- The first arm of an assembly robot, from shoulder to elbow, 400 mm between axes.
- Datum: the shoulder axis on the arm's underside; x runs to the elbow.
- Shoulder reducer, below: pilot 118 mm, 2.9 mm high, ring 142 mm, twelve M5 on a 130 mm circle, first at 15°.
- Elbow reducer, above at x = 400 mm: pilot 90 mm, 2.9 mm high, twelve M4 on 100 mm, first at 15°.
- Stop pin, below: M24 x 1.5 at x = 89 mm.
- Stop block, on top: two M8 at x = 331 mm, y = ±12.2 mm; one pressed 10 mm dowel at x = 330 mm.
- Both ends are closed by covers with four M4 screws.
- Room: 160 mm wide, 105 mm high, ending within 85 mm behind the shoulder without the cover, which adds 15 mm. No cables inside.
- Load: 750 N vertically at a tool 800 mm from the shoulder; payload 10 kg there. Stiffness matters most.
- Runaway into a stop: the shoulder's pin bends at 570 N m just below its 12 mm collar, under 34 kN; the elbow's stop pushes its block with up to 22 kN. The pins give way, not the arm.
- 150 a year.

Stiffness in bending and twist asks for a closed box, and nothing has to pass through it. An extruded 6063 tube gives that for one die; milling it from solid would turn most of 20 kg into chips.

The tube is 533 mm long, 95 mm high and 140 mm wide, crowned to 150 mm at the sides. Its room is 116 × 67 mm. Counted as a plain box, its second moment is 7.1 million mm⁴. The 750 N case is 600 N m at the shoulder and stresses it by only about 5 MPa, where the pilot's recess thins the floor; the 10 kg payload lowers the tool by about 0.03 mm through this link.

Floor and roof are 14 mm thick because they hold the threads and the pressed dowel. The stops load these hardest. The shoulder's pin brings 570 + 34 × 12 = about 980 N m to the floor, and its root holds 1300 N m. If the dowel alone took the elbow's 22 kN, it would press on its 14 mm of roof with 157 MPa, just under the yield of 6063-T6. Floor and roof are milled flat after sawing, so the two reducers sit parallel, and each pilot gets a 3 mm recess. The ends are tapped M4, 11 mm deep, in the corners of the section.

CAD program (build123d, mm):

```python
"""Inner link. The origin is the brief's, but x runs the other way: the elbow is at x = -400."""

import math
from types import SimpleNamespace as Sizes
from build123d import *

def circle_of(d, count, start=0.0, x=0.0):
    """Places on a bolt circle."""
    turns = [math.radians(start + 360 * k / count) for k in range(count)]
    return [(x + d / 2 * math.cos(t), d / 2 * math.sin(t)) for t in turns]


def pairs(xs, y):
    """Places on both sides of the middle plane."""
    return [(x, side * y) for x in xs for side in (-1, 1)]


PITCH = {3: 0.5, 4: 0.7, 5: 0.8, 6: 1.0, 8: 1.25}
CORE = {3: 2.5, 4: 3.3, 5: 4.2, 6: 5.0, 8: 6.8}
RUN_OUT = 3  # pitches drilled past a blind thread
LEAD_IN = 0.5  # chamfer of every seat and spigot
INNER_REACH = 400
J2_X = -INNER_REACH
TOP_T = 20
LINK = Sizes(z=294, front=-460, rear=73, w=140, h=95, floor=14, roof=14, room=116, room_r=6, screw_y=62)
CROWN, EDGE_R = 5, 2
CAP_SCREW_IN = 8
CAP_THREAD = 11
WAVE_1 = Sizes(ratio=80, spline_d=110, spline_h=20, spline_circle=100, ring_d=142, ring_h=24, ring_circle=130, race_d=114, pilot_d=118,
               generator_d=80, m=5, bore=82, web=TOP_T - 3, adapter_d=110, spigot=10, spline_seal=86, hat_seal=108, adapter_seal=79, dowel=(6, 30))
WAVE_2 = Sizes(ratio=50, spline_d=85, spline_h=17, spline_circle=77, ring_d=110, ring_h=19, ring_circle=100, race_d=88, pilot_d=90,
               generator_d=62, m=4, bore=64, web=10, adapter_d=86, spigot=8, spline_seal=67, hat_seal=80, adapter_seal=61, dowel=(4, 20))
WAVE_SCREWS = 12
WAVE_PILOT = 3
RING_THREAD = 16
STOP_1 = Sizes(block_r=82, half_angle=27, screw_angle=22, dowel_angles=(-8, 8), padded=False, pin_r=89, pin_l=39, collar_t=12, necked=False)
STOP_2 = Sizes(block_r=70, half_angle=23, screw_angle=10, dowel_angles=(0,), padded=True, pin_r=74, pin_l=32, collar_t=4, necked=True)
PIN_THREAD = 24
STOP_DOWEL_D = 10
STOP_DOWEL_GRIP = 0.04  # the hole is so far under size; the dowel is pressed through the whole roof, and the stop block slips over it
AXIS = [(0, 0)]
ON_BASE = (Align.CENTER, Align.CENTER, Align.MIN)


def disc(d, z0, z1, at=AXIS, mode=Mode.ADD, plane=Plane.XY):
    with Locations(*[plane * Pos(x, y, min(z0, z1)) for x, y in at]):
        Cylinder(d / 2, abs(z1 - z0), align=ON_BASE, mode=mode)


def holes(d, z0, z1, at=AXIS, plane=Plane.XY):
    disc(d, z0, z1, at, Mode.SUBTRACT, plane)


def seat(d, mouth, floor, at=AXIS):
    """A fitting bore with its lead-in."""
    holes(d, mouth, floor, at)
    with Locations(*[Pos(x, y, mouth) * Rot(180 * (floor < mouth), 0, 0) for x, y in at]):
        Cone(d / 2 + LEAD_IN, d / 2, LEAD_IN, align=ON_BASE, mode=Mode.SUBTRACT)


def tapped(m, mouth, depth, at, plane=Plane.XY):
    """A blind thread; a negative depth goes down from the mouth."""
    holes(m, mouth, mouth + depth, at, plane)
    holes(CORE[m], mouth, mouth + depth + math.copysign(RUN_OUT * PITCH[m], depth), at, plane)


def oblong(x0, x1, w, r=0.0, y=0.0):
    with BuildSketch() as s:
        with Locations(((x0 + x1) / 2, y)):
            RectangleRounded(x1 - x0, w, r) if r else Rectangle(x1 - x0, w)
    return s.sketch


def centred(size, r=0.0, x=0.0, y=0.0):
    return oblong(x - size[0] / 2, x + size[0] / 2, size[1], r, y)


def ring_holes(wave, x=0.0):
    return circle_of(wave.ring_circle, WAVE_SCREWS, 180 / WAVE_SCREWS, x)


def stop_holes(stop, x=0.0):
    turn = math.radians(stop.screw_angle)
    return pairs((x + stop.block_r * math.cos(turn),), stop.block_r * math.sin(turn))


def stop_dowels(stop, x=0.0):
    return [place for angle in stop.dowel_angles for place in circle_of(2 * stop.block_r, 1, angle, x)]


def tube_outline(tube):
    """Flat above and below, crowned at the sides; x across, y up from the underside."""
    half = tube.w / 2
    with BuildSketch() as s:
        with BuildLine():
            Line((-half, 0), (half, 0))
            ThreePointArc((half, 0), (half + CROWN, tube.h / 2), (half, tube.h))
            Line((half, tube.h), (-half, tube.h))
            ThreePointArc((-half, tube.h), (-half - CROWN, tube.h / 2), (-half, 0))
        make_face()
        fillet(s.vertices(), EDGE_R)
    return s.sketch


def tube_room(tube, inset=0.0, r=None):
    size = (tube.room - 2 * inset, tube.h - tube.floor - tube.roof - 2 * inset)
    return centred(size, r or tube.room_r, y=(tube.floor + tube.h - tube.roof) / 2)


def cap_screws(tube):
    return [(side * tube.screw_y, z) for z in (CAP_SCREW_IN, tube.h - CAP_SCREW_IN) for side in (-1, 1)]


def extruded_tube(tube):
    """A length of the link's profile, tapped at both ends for its caps."""
    start = Plane.YZ.offset(tube.front)
    extrude(start * tube_outline(tube), tube.rear - tube.front, dir=(1, 0, 0))
    extrude(start * tube_room(tube), tube.rear - tube.front, dir=(1, 0, 0), mode=Mode.SUBTRACT)
    tapped(4, tube.front, CAP_THREAD, cap_screws(tube), Plane.YZ)
    tapped(4, tube.rear, -CAP_THREAD, cap_screws(tube), Plane.YZ)


def pin_thread(stop, tube):
    holes(PIN_THREAD, 0, tube.floor, [(-stop.pin_r, 0)])


with BuildPart() as p:
    extruded_tube(LINK)
    seat(WAVE_1.pilot_d, 0, WAVE_PILOT)
    tapped(WAVE_1.m, 0, RING_THREAD, ring_holes(WAVE_1))
    pin_thread(STOP_1, LINK)
    seat(WAVE_2.pilot_d, LINK.h, LINK.h - WAVE_PILOT, [(J2_X, 0)])
    holes(WAVE_2.m, LINK.h - LINK.roof, LINK.h, ring_holes(WAVE_2, J2_X))
    holes(8, LINK.h - LINK.roof, LINK.h, stop_holes(STOP_2, J2_X))
    holes(STOP_DOWEL_D - STOP_DOWEL_GRIP, LINK.h - LINK.roof, LINK.h, stop_dowels(STOP_2, J2_X))

result = p.part
```
